A flint, 2.3 mm across and 4 mm long, has to be held upright on top of a 6 mm grit wheel in a toy and follow it down as it wears. The arm that holds it swings on a 2 mm pin, 10.2 mm behind and 8.6 mm above the wheel's axis; along the pin it has the room from 2.7 mm on one side of the flint's centre to 9.5 mm on the other, between a shoulder and a steel plate. A coiled spring round the pin, 3.1 mm across and about 10 mm long, presses the arm down with 1.1 N mm, and a frame bar crosses 4.3 mm above the pin's axis, just behind the flint; 100,000 a year.

The force on the flint is only 1.1/10.2 = 0.11 N, so stiffness matters little and free movement matters a lot. A stamping of 0.5 mm steel does the job.

Two cheeks are bent up and swing on the pin in 2.2 mm holes. They stand 11.8 mm apart over their outer faces, nearly all the room there is, with 0.2 mm of play at each end. That wide base keeps the flint from wandering sideways, and the spring fits between them.

The flat part lies 2.7 mm below the pin's axis, so the spring's leg can press on it, and well below the frame bar. At its nose a drawn collar, 1.4 mm tall with the sheet, is crimped round the flint. The flint stands out 2.4 mm underneath. Wearing off 2.2 mm lets the arm sink 12 degrees.

The model, in build123d:

```python
"""Flint arm. Its underside is z = 0, under the pivot. The cheeks swing on the pin, between its shoulder and the left plate, and keep the spring between them."""

import math
from build123d import *

MODULE = 0.5
MAIN_TEETH, WHEEL_TEETH, PINION_TEETH = 50, 44, 10
END_PLAY = 0.2


def reach(start, distance, angle):
    return start[0] + distance * math.cos(math.radians(angle)), start[1] + distance * math.sin(math.radians(angle))


ARBOR = (-4, 29)
SECOND_ANGLE = 94
TRAIN_ANGLE = 112
SECOND = reach(ARBOR, MODULE * (MAIN_TEETH + PINION_TEETH) / 2, SECOND_ANGLE)
THIRD = reach(SECOND, MODULE * (WHEEL_TEETH + PINION_TEETH) / 2, TRAIN_ANGLE)
SPARK = reach(THIRD, MODULE * (WHEEL_TEETH + PINION_TEETH) / 2, TRAIN_ANGLE)
FLINT_PIVOT = (-5, 77.6)
SIDE_X = 9.5
BEND_R = 0.5
PIN_PLAY = 0.2
FLINT_D = 2.3
FLINT_ARM_T = 0.5
FLINT_ARM_W = 6
FLINT_COLLAR = 0.9
CHEEK_X, CHEEK_W, CHEEK_RISE, RELIEF_W = (-2.5, SIDE_X - END_PLAY), 5, 2.7, 1.2
FLINT_PIN_D = 2


def rounded(corners, grow=0):
    """A polygon of (u, v, corner radius), grown all round."""
    with BuildSketch() as outline:
        turn = sum(a[0] * b[1] - a[1] * b[0] for a, b in zip(corners, [*corners[1:], corners[0]]))
        Polygon(*(c[:2] for c in (corners if turn > 0 else corners[::-1])), align=None)
        for u, v, radius in corners:
            if radius:
                fillet(outline.vertices().sort_by_distance((u, v, 0))[0], radius)
        if grow:
            offset(amount=grow, kind=Kind.INTERSECTION)
    return outline.sketch


def stations(start, heading, moves):
    """The point and heading after each move of a path. A move is a length, or a bend (degrees to the left, radius)."""
    out = [(start, heading)]
    for move in moves:
        if isinstance(move, tuple):
            side = math.copysign(90, move[0])
            start, heading = reach(reach(start, move[1], heading + side), move[1], heading + move[0] - side), heading + move[0]
        else:
            start = reach(start, move, heading)
        out.append((start, heading))
    return out


def path_edges(start, heading, moves, left=0):
    """The edges of a path, shifted to its left."""
    edges, spots = [], stations(start, heading, moves)
    for move, (a, way_a), (b, way_b) in zip(moves, spots, spots[1:]):
        ends = reach(a, left, way_a + 90), reach(b, left, way_b + 90)
        if isinstance(move, tuple):
            middle, way = stations(a, way_a, [(move[0] / 2, move[1])])[1]
            edges.append(Edge.make_three_point_arc(ends[0], reach(middle, left, way + 90), ends[1]))
        else:
            edges.append(Edge.make_line(*ends))
    return edges


def band(start, heading, moves, thickness):
    """The side view of a bent strip, from its middle line."""
    one, other = (path_edges(start, heading, moves, side * thickness / 2) for side in (1, -1))
    face = Face(Wire([*other, Edge.make_line(other[-1] @ 1, one[-1] @ 1), *one[::-1], Edge.make_line(one[0] @ 0, other[0] @ 0)]))
    return face if face.normal_at().Z > 0 else -face


def upright(at, angle, z=0):
    """The plane through at that holds the direction angle and z."""
    way = reach((0, 0), 1, angle)
    return Plane((*at, z), x_dir=(*way, 0), z_dir=(way[1], -way[0], 0))


FLINT_REACH = SPARK[0] - FLINT_PIVOT[0]
CHEEK_BEND_X = (CHEEK_X[0] + FLINT_ARM_T + BEND_R, CHEEK_X[1] - FLINT_ARM_T - BEND_R)


def flint_arm_corners(right, left, radius=0):
    nose, half, neck, side = FLINT_REACH - FLINT_ARM_W / 2, CHEEK_W / 2, CHEEK_BEND_X[0] + 0.2, FLINT_ARM_W / 2
    return [(left, half, radius), (right, half, radius), (right, -half, radius), (neck, -half, 0.15), (neck, -half - RELIEF_W, 0.3), (-side, -half - RELIEF_W, 0.5),
            (-side, nose, 2.5), (side, nose, 2.5), (side, -half, 1), (left, -half, radius)]


t, (right, left) = FLINT_ARM_T, CHEEK_BEND_X
with BuildPart() as arm:
    with BuildSketch():
        add(rounded(flint_arm_corners(right, left)))
    extrude(amount=t)
    with BuildSketch(upright((left, 0), 0, t / 2), upright((right, 0), 180, t / 2)):
        add(band((0, 0), 0, [(90, BEND_R + t / 2), CHEEK_RISE - BEND_R + CHEEK_W / 2], t))
    extrude(amount=CHEEK_W / 2, both=True)
    fillet(arm.edges().filter_by(Axis.X).group_by(Axis.Z)[-1], 2)
    with Locations((0, 0, t + CHEEK_RISE)):
        Cylinder((FLINT_PIN_D + PIN_PLAY) / 2, 2 * SIDE_X, rotation=(0, 90, 0), mode=Mode.SUBTRACT)
    with Locations((0, FLINT_REACH, 0)):
        Cylinder((FLINT_D + t) / 2, t + FLINT_COLLAR, align=(Align.CENTER, Align.CENTER, Align.MIN))
        Cylinder(FLINT_D / 2, 10, mode=Mode.SUBTRACT)

result = arm.part
```
